A gear motor under a vibraphone's keyboard turns a cross shaft with a pulley at each end. This part carries both from the rails above.

Datum: the shaft's axis in x (positive towards the bass), the frame's centre line in y, the rails' underside in z.
- Shaft: 6 mm, along y at z = -41.
- Motor: mounting face at y = -53.5, facing the audience, with M3 threads at x = -7 and 26, 9 mm above and below the shaft. It fills x = -12 to 70 and 14 mm above and below the shaft.
- The shaft's other end runs in a bought clip bush, for a 7.2 mm hole in a 1.5 mm edge, near y = 55.
- Rails take 3.5 mm wood screws at x = 17.4, y = ±33.2 and x = 73.4, y = ±35.2.
- The motor cable leaves through an M12 gland on the player's side.
- Room: y = ±60; an end block at x = -15.6. Only the gland may stand out further, below the resonator tubes beside the part, which end at z = -24 or higher.
- A removable cover must close it from below.
- Torque 0.24 N·m; 400 a year.

Motor and bush must face each other across the shaft, so a channel open downwards does the job: its roof screws to the rails, and its two walls carry the drive. It is DC01 sheet, 1.5 mm thick because the clip bush asks for that, laser-cut, bent twice and powder-coated. The bush's hole must be masked before coating, 12 mm across on both faces: a coat of 0.06 to 0.08 mm a side would thicken its edge to over 1.6 mm and narrow the hole to under 7.1 mm, and the bush would pinch the shaft or not clip in.

The channel is 110 mm wide, which puts the inside of one wall exactly on the motor's face, and 57 mm deep, which reaches 2 mm below the motor. Its 104 mm length starts 1 mm short of the end block and passes the motor's terminals.

Both walls have a 7.2 mm hole on the shaft's axis: one holds the bush, the other lets the shaft out to its pulley. The motor's holes are 3.4 mm and the rail screws' 4 mm. A 12.3 mm hole takes the gland. Two 3.4 mm holes low in each wall hold the cover.

The part in CadQuery (millimetres):

```python
"""Drive case. Here x = 0 is the middle of its length, and the shaft's axis is at x = -37.4; y and z are as in the brief."""

from math import atan, cos
import cadquery as cq

NATURAL, SHARP = 1, -1
PITCH = 42
ROW_GAP = 8
BASS_X, BASS_LENGTH, LENGTH_STEP = 10.5 * PITCH, 308, 7.5
INNER, MIDDLE = 0.2, 0.5  # places along a bar: node, resonator
BED_HALF = 500
RAIL_H, RAIL_TOP = 48, 783
RAIL_BOTTOM = RAIL_TOP - RAIL_H
SCREW_HOLE = 4
SMALL_HOLE = 3.4
BEARING_X = 469
BEARING_T = 10
HUB_X = BEARING_X + BEARING_T / 2 + 0.3
HUB_L = 8
PULLEY_W = 8
GROOVE_AT = HUB_L + PULLEY_W / 2
DRIVE_Z, CASE_L, CASE_W, CASE_H, CASE_T = 694, 104, 110, 57, 1.5
CASE_X = -BED_HALF + 1 + CASE_L / 2
CASE_SCREW_X, COVER_SCREW_X, COVER_SCREW_Z = (-20, 36), (12, 40), 10
MOTOR_HOLES = [(x, z) for x in (-7, 26) for z in (-9, 9)]  # worm gearbox, 33 x 18
GLAND_D, GLAND_AT, BUSH_D = 12, (-10, -37), 7.2


def bar_length(x):
    return BASS_LENGTH - (BASS_X - x) * LENGTH_STEP / PITCH


def line_y(x, share, side):
    """The line through the same share of every bar of a row."""
    return side * (ROW_GAP / 2 + share * bar_length(x))


ROWS = (NATURAL, SHARP)
BELT_X = -(HUB_X + GROOVE_AT) * cos(atan(MIDDLE * LENGTH_STEP / PITCH))


def case_screws(side):
    return [(x, line_y(CASE_X + x, INNER, side)) for x in CASE_SCREW_X]


SHAFT_X, SHAFT_Z = BELT_X - CASE_X, DRIVE_Z - RAIL_BOTTOM

# bent to an inside radius of one thickness
inside = (
    cq.Workplane("XY", origin=(0, 0, -CASE_H))
    .box(CASE_L, CASE_W - 2 * CASE_T, CASE_H - CASE_T, centered=(True, True, False))
    .edges("|X and >Z")
    .fillet(CASE_T)
)
case = (
    cq.Workplane("XY", origin=(0, 0, -CASE_H))
    .box(CASE_L, CASE_W, CASE_H, centered=(True, True, False))
    .edges("|X and >Z")
    .fillet(2 * CASE_T)
    .cut(inside)
)

screw_holes = (
    cq.Workplane("XY", origin=(0, 0, -CASE_T))
    .pushPoints([screw for side in ROWS for screw in case_screws(side)])
    .circle(SCREW_HOLE / 2)
    .extrude(CASE_T)
)
shaft_hole = (
    cq.Workplane("XZ")
    .center(SHAFT_X, SHAFT_Z)
    .circle(BUSH_D / 2)
    .extrude(CASE_W / 2, both=True)
)
gland_hole = (
    cq.Workplane("XZ", origin=(0, CASE_W / 2, 0))
    .center(*GLAND_AT)
    .circle((GLAND_D + 0.3) / 2)
    .extrude(CASE_T)
)
motor_holes = (
    cq.Workplane("XZ", origin=(0, CASE_T - CASE_W / 2, 0))
    .pushPoints([(SHAFT_X + x, SHAFT_Z + z) for x, z in MOTOR_HOLES])
    .circle(SMALL_HOLE / 2)
    .extrude(CASE_T)
)
cover_holes = (
    cq.Workplane("XZ")
    .pushPoints([(x, COVER_SCREW_Z - CASE_H) for x in COVER_SCREW_X])
    .circle(SMALL_HOLE / 2)
    .extrude(CASE_W / 2, both=True)
)

result = (
    case.cut(screw_holes)
    .cut(shaft_hole)
    .cut(gland_hole)
    .cut(motor_holes)
    .cut(cover_holes)
)
```
